Below a robot's lift motor hangs a toothed pulley, and this part joins it to the friction disc of a holding brake. Heights are from the pulley's lower face, downward. The motor shaft ends 2 mm inside the pulley's 14 mm bore and has an M5 thread; two 3 mm holes in the pulley lie 23 mm apart. The belt's back runs at 50.1 mm diameter and must not slip off downward. A fixed plate with a 20 mm bore begins at 4.5 mm. The friction disc's 12.1 mm square bore spans 9 to 21 mm and must slide freely. The brake holds 1.5 N m, and all this turns at up to 4,040 rpm. 2,000 a year.

Three jobs meet on one axis: holding the pulley on, guiding the belt and driving the brake. One piece of C45 does all three, turned first, with the square milled afterwards.

The disc is 53 mm across, 1.4 mm beyond the belt's back all round, and 3 mm thick, which leaves 1.5 mm to the fixed plate. A 1.5 mm spigot centres it in the pulley's bore and stops 0.5 mm short of the shaft, so the M5 screw clamps the pulley.

Below it stands a 12 mm square, 17 mm long, which engages 11 mm of the friction disc. With 2 mm corner radii it is 15.3 mm over the corners and passes the 20 mm bore. Two 3 mm pins carry the torque into the pulley, at 1.5 / 0.023 = 65 N each, so the brake does not depend on the screw's friction.

The part in CadQuery (millimetres):

```python
"""Brake hub. z = 0 is the pulley's lower face and z points up, so heights below that face are negative here."""

import cadquery as cq

CLEAR = {3: 3.4, 4: 4.5, 5: 5.5, 6: 6.6, 8: 9, 10: 11}
LEAD_IN = 0.5  # chamfer of bores and spigots
PILOT_PLAY = 0.04  # off the diameter of a spigot that slides into its bore
FRAME_60 = dict(side=60, pilot=50, circle=70, screw=5, shaft=14, reach=30, key=5, key_l=20, sunk=3, hub_way=2.3)
PULLEY_FLANGE_D = 53
PULLEY_PIN = 11.5
RETAINER_T, RETAINER_PILOT, SQUARE, SQUARE_H, SQUARE_CORNER = 3, 1.5, 12, 17, 2


def turned(points):
    return cq.Workplane("XZ").polyline(points).close().revolve(360, (0, 0, 0), (0, 1, 0))


PULLEY_PINS = [(0, PULLEY_PIN), (0, -PULLEY_PIN)]


def retainer_profile():
    """The disc that holds a motor pulley on its shaft and is its lower flange."""
    r, pilot, c = PULLEY_FLANGE_D / 2, (FRAME_60["shaft"] - PILOT_PLAY) / 2, LEAD_IN
    return [(CLEAR[5] / 2, -RETAINER_T), (r, -RETAINER_T), (r, -c), (r - c, 0), (pilot, 0), (pilot, RETAINER_PILOT - c), (pilot - c, RETAINER_PILOT), (CLEAR[5] / 2, RETAINER_PILOT)]


square = (
    cq.Sketch()
    .rect(SQUARE, SQUARE)
    .vertices()
    .fillet(SQUARE_CORNER)
    .reset()
    .circle(CLEAR[5] / 2, mode="s")
)

hub = (
    turned(retainer_profile())
    .union(cq.Workplane("XY").workplane(offset=-RETAINER_T).placeSketch(square).extrude(-SQUARE_H))
    .cut(cq.Workplane("XY").pushPoints(PULLEY_PINS).circle(3 / 2).extrude(-RETAINER_T))
)

result = hub
```
